Under the floor of a cabinet case, along its rear, something must take the screws that hold the case down to whatever it stands on.

- The space is 24 mm high, from the case's underside to the floor's underside, and 1914 mm long between the side panels.
- The back panel's inner face closes the space behind. Four 5 mm wood screws come up 30 mm in front of that face, at 260 and 940 mm either side of the middle. Each reaches 20 mm above the case's underside.
- A 400 N forward pull near the top of the cabinet, up to 2.26 m above the joint, tries to lift the rear. With the screws 458 mm behind the front edge, that is 490 N a screw, counting no help from the weight.
- Heated room; 600 a year.

The screws end 4 mm below the floor, so without this rail they would hold nothing. I use oak, 1914 x 60 x 24, sawn from planed stock. It fills the height and is glued under the floor.

At 60 deep it has 30 mm of wood on each side of the screw line, and its rear edge meets the back panel. With 20 mm of thread in oak, a 5 mm screw should hold over 1 kN (about 15 N/mm² x 5 x 20), against 490 N asked.

The four pilot holes are 3.5 mm and go right through. They are drilled in a jig, because they must meet holes in the piece below. The rail is the same either way round, so it cannot be fitted wrongly.

The part in CadQuery (millimetres):

```python
"""Rear rail. z = 0 is the case's underside; y = 0 is the line of screws, 30 mm in front of the back panel's inner face."""

import cadquery as cq

WIDTH, OVERHANG = 2000, 25
POST = 60
RAIL_H = 42
PLY = 18
CASE_X = WIDTH / 2 - OVERHANG  # outer face of a side
INNER_X = CASE_X - PLY  # its inner face
FLOOR_Z = RAIL_H - PLY
PLINTH_T = 30  # a moulding round the frame of foot rail and bearers
BEARER_W = 60
STACK_X, STACK_MID_X = WIDTH / 2 - PLINTH_T - BEARER_W / 2, 260  # the bearers, and the screws along a case's rear
STACK_XS = (-STACK_X, -STACK_MID_X, STACK_MID_X, STACK_X)
STACK_SCREW = (5, 45)
PILOT = {3: 2.1, 3.5: 2.5, 4: 2.8, 5: 3.5}

rail = (
    cq.Workplane("XY")
    .box(2 * INNER_X, POST, FLOOR_Z, centered=(True, True, False))
    .faces("<Z")
    .workplane(origin=(0, 0, 0))
    .pushPoints([(x, 0) for x in STACK_XS])
    .hole(PILOT[STACK_SCREW[0]])
)

result = rail
```
